Above a sealed transformer's cover we need a small upright chamber where the oil level can be read and a cushion of gas stays under the relief valve.

Heights count from the cover's top. The chamber stands centrally over a 120 mm hole in the cover, and is closed above by a 176 mm square lid that carries the valve. Two flat-ended stubs, 34 mm across, are welded to its front at 240 and 400 mm, on the middle line. They lead oil and gas to a sight glass through 5 mm bores. A clear guard bows round the front and is taped to two parallel sides, 150 mm apart. The oil stands between the stubs, and gas must remain above the upper one.

The valve opens at 30 kPa. The oil may reach 100 °C. Outdoors, the chamber may be up to 700 mm high. We make 200 a year.

Flat-ended stubs and a guard with parallel sides ask for flat walls, so I use square tube. On a round one the stubs would have to be shaped to fit. S235 tube of 150 × 150 × 4 mm is sawn to length, drilled, welded between cover and lid, and painted with them.

The inside is 142 mm wide and so clears the 120 mm hole below. The lid overhangs by 13 mm all round, which leaves a ledge for its weld.

A flat wall of that width sees 0.03 × 142² / (2 × 4²) = 19 MPa at relief pressure, far below the yield of 235 MPa.

The tube is 512 mm high. That keeps 112 mm above the upper stub's axis, or about 2.3 litres, so the relief valve has gas under it and not oil.

Two 10 mm holes in the front wall, wider than the 5 mm bores that follow, open into the stubs.

The part in OpenSCAD (millimetres):

```openscad
// Column.

$fn = 96;

RIM_Z = 1172;
RIM_T = 10;
STOP_D = 8;
COVER_T = 10;
COVER_Z = RIM_Z + RIM_T + STOP_D;
TOP_Z = COVER_Z + COVER_T;
COLUMN_W = 150;
COLUMN_T = 4;
COLUMN_R = 8;
COLUMN_H = 512;
SIGHT_Z = 1520;
SIGHT_CENTRES = 160;
BANJO_BORE = 5;

function sight_holes() = [for (side = [-1, 1]) [0, side * SIGHT_CENTRES / 2]];

module rounded_square(w, r) {
    offset(r = r)
        square(w - 2 * r, center = true);
}

module column() {
    difference() {
        linear_extrude(COLUMN_H)
            difference() {
                rounded_square(COLUMN_W, COLUMN_R);
                rounded_square(COLUMN_W - 2 * COLUMN_T, COLUMN_R - COLUMN_T);
            }
        for (p = sight_holes())
            translate([p[0], 0, p[1] + SIGHT_Z - TOP_Z])
                rotate([90, 0, 0])
                    cylinder(r = BANJO_BORE, h = COLUMN_W);
    }
}

column();
```
